Please design the plate that grips a beam flange against a strut channel. Heights are from the channel's top face; distances are from the axis of two upright bolt legs, positive toward the beam.

The legs are 9.5 mm rods at 52.5 mm centres, astride the 41.3 mm wide channel. The flange lies on the channel with its edge against the legs, at +4.8 mm. It may be anything from 3.2 to 19 mm thick. Nuts, 14.3 mm across flats, press the plate down with 3.6 kN each. The plate may bear on the channel behind the legs, but the channel can end 39 mm back.

In the worst hanging case the flange pushes up on the plate with 5.4 kN. The legs must stay upright at every thickness. Indoor use, 12,000 a year.

The plate works as a lever, so I bend one end down as a heel and leave the other flat as a toe. The heel is 19.05 mm high, which keeps the toe level on a 19 mm flange. It stands 24.1 mm behind the legs and the toe reaches 21 mm ahead, so the toe gets 53% of the nuts' pull.

A 3.2 mm flange tilts the plate 19°. Round 10.3 mm holes would jam at under 7°; slots 12.7 mm long allow 21°.

The slots are the weak section: 76.2 mm of width less two slots leaves 55.6. At 6.35 mm thick, 5.4 kN × 21 mm gives about 302 MPa, 85% of yield for S355.

At this volume it is stamped. The heel bends 75° on a 7.7 mm inside radius, 1.2 thicknesses, which calls for a cold-forming grade. The slots end only 6.7 mm short of the bend, about one thickness where two are usual. Bending would pull them out of shape, so they are pierced after it.

CAD program (OpenSCAD, mm):

```openscad
// Clamp plate. Toe toward +y, heel bent down at -y; the origin lies on the underside, between the slots.

$fn = 96;

INCH = 25.4;
BOLT_HOLE_D = 13 / 32 * INCH;
LEG_SPACING = 52.5;
CLAMP_WIDTH = 3 * INCH;
CLAMP_T = INCH / 4;
JAW = 3 / 4 * INCH;  // room for the beam's flange under the level toe
TOE_REACH = 21;  // from the legs
HEEL_ROOT = 19;  // from the legs to the inside corner
HEEL_ANGLE = 75;
HEEL_REACH = HEEL_ROOT + JAW / tan(HEEL_ANGLE);
HEEL_BEND_R = 7.7;  // inside; 1/4 inch plate needs 1.2 times its thickness
LEG_SLOT = INCH / 2;  // lets the plate tilt onto a thin flange while the legs stay upright

BEND_STEPS = 32;
eps = 0.01;

// Arc of the heel's bend, from the level plate down to the heel
function bend(r) = [
    for (i = [0 : BEND_STEPS])
        let (a = 90 + HEEL_ANGLE * i / BEND_STEPS)
        [-HEEL_ROOT + HEEL_BEND_R * tan(HEEL_ANGLE / 2) + r * cos(a),
         -HEEL_BEND_R + r * sin(a)]
];

function reversed(points) = [for (i = [len(points) - 1 : -1 : 0]) points[i]];

module profile() {
    polygon(concat(
        [[TOE_REACH, 0]],
        bend(HEEL_BEND_R),
        [[-HEEL_REACH, -JAW],
         [-HEEL_REACH - CLAMP_T * sin(HEEL_ANGLE), -JAW + CLAMP_T * cos(HEEL_ANGLE)]],
        reversed(bend(HEEL_BEND_R + CLAMP_T)),
        [[TOE_REACH, CLAMP_T]]
    ));
}

module leg_slot() {
    hull()
        for (side = [-1, 1])
            translate([0, side * (LEG_SLOT - BOLT_HOLE_D) / 2])
                circle(d = BOLT_HOLE_D);
}

difference() {
    rotate([90, 0, 90])
        linear_extrude(height = CLAMP_WIDTH, center = true)
            profile();

    for (side = [-1, 1])
        translate([side * LEG_SPACING / 2, 0, -eps])
            linear_extrude(height = CLAMP_T + 2 * eps)
                leg_slot();
}
```
